Under each motor of a spraying quadcopter hang a folding spray head and a clip that holds the folded arm to a landing leg. One part must carry both from the motor mount.

Datum: motor axis, x outward along the arm, y sideways.

- Motor mount above: a flat underside with M4 threads at x = −34 and 0, y = ±8. It is supported out to y = ±14.
- Spray-head knuckle below: a flange 52 × 36 mm centred at (−15, 42.5), with M4 threads at ±21 and ±14 from that centre.
- Clip below: a foot 15 × 54 mm centred at (15, −3), with through holes for M4 at ±21 mm along y.
- On two of the four arms the whole arrangement is mirrored in y.
- The spray head weighs about 1 kg: 30 N in a 3 g landing.
- Farm chemicals and hosing. 600 a year.

The mirrored arms decide the form. If the part is flat and all its holes are plain, one piece serves both hands: it is simply turned over. So it is a 4 mm plate of 7075-T6, laser-cut, tumbled and anodised, with ten 4.5 mm holes and no threads or countersinks.

The outline follows the three things it joins. It reaches 2 mm past the knuckle's outer side, 1 mm past its ends and 1 mm past the ends of the clip's foot. The knuckle's outer holes keep 6 mm from centre to edge. Corners have a 4 mm radius.

A landing pulls the plate down from the mount, so the knuckle's load hangs on the screws at y = 8, 34.5 mm away. There, 30 N × 34.5 mm on a section 65 mm wide, less the two 4.5 mm holes, and 4 mm thick gives about 7 MPa, so strength doesn't set the thickness.

The part in CadQuery (millimetres):

```python
"""Belly plate."""

from math import radians, tan
import cadquery as cq

MOTOR_CANT = 1  # each pod is turned about its arm, so that the thrust helps its motor to yaw the aircraft
PAD_Y = 14
STALK_X = -15
STALK_Y = 42.5
BELLY_T, BELLY_SCREWS = 4, [(x, y) for x in (-34, 0) for y in (-8, 8)]
KNUCKLE_L = 52
KNUCKLE_W = 36
KNUCKLE_SCREWS = [(x, y) for x in (-21, 21) for y in (-14, 14)]
CLIP_X = 15
CLIP_Z = -170
CLIP_SCREW = 21
CLIP_Y = CLIP_Z * tan(radians(MOTOR_CANT))  # the jaws stand plumb under the arm
CLEAR = {3: 3.4, 4: 4.5, 5: 5.5, 6: 6.6, 8: 8.4}


def make_belly_plate():
    back, front, far = STALK_X - KNUCKLE_L / 2, STALK_X + KNUCKLE_L / 2, STALK_Y + KNUCKLE_W / 2 + 2
    left, right = (CLIP_Y + s * (CLIP_SCREW + 7) for s in (-1, 1))
    screws = BELLY_SCREWS + [(CLIP_X, CLIP_Y + s * CLIP_SCREW) for s in (-1, 1)] + [(STALK_X + x, STALK_Y + y) for x, y in KNUCKLE_SCREWS]
    return (
        cq.Workplane("XY")
        .workplane(offset=-BELLY_T / 2)
        .polyline([
            (back - 1, -PAD_Y - 1),
            (CLIP_X - 20, -PAD_Y - 1),
            (CLIP_X - 8, left),
            (CLIP_X + 8, left),
            (CLIP_X + 8, right),
            (front + 1, right + 10),
            (front + 1, far),
            (back - 1, far),
        ])
        .close()
        .extrude(BELLY_T)
        .edges("|Z")
        .fillet(4)
        .faces(">Z")
        .workplane(origin=(0, 0, 0))
        .pushPoints(screws)
        .hole(CLEAR[4])
    )


result = make_belly_plate()
```
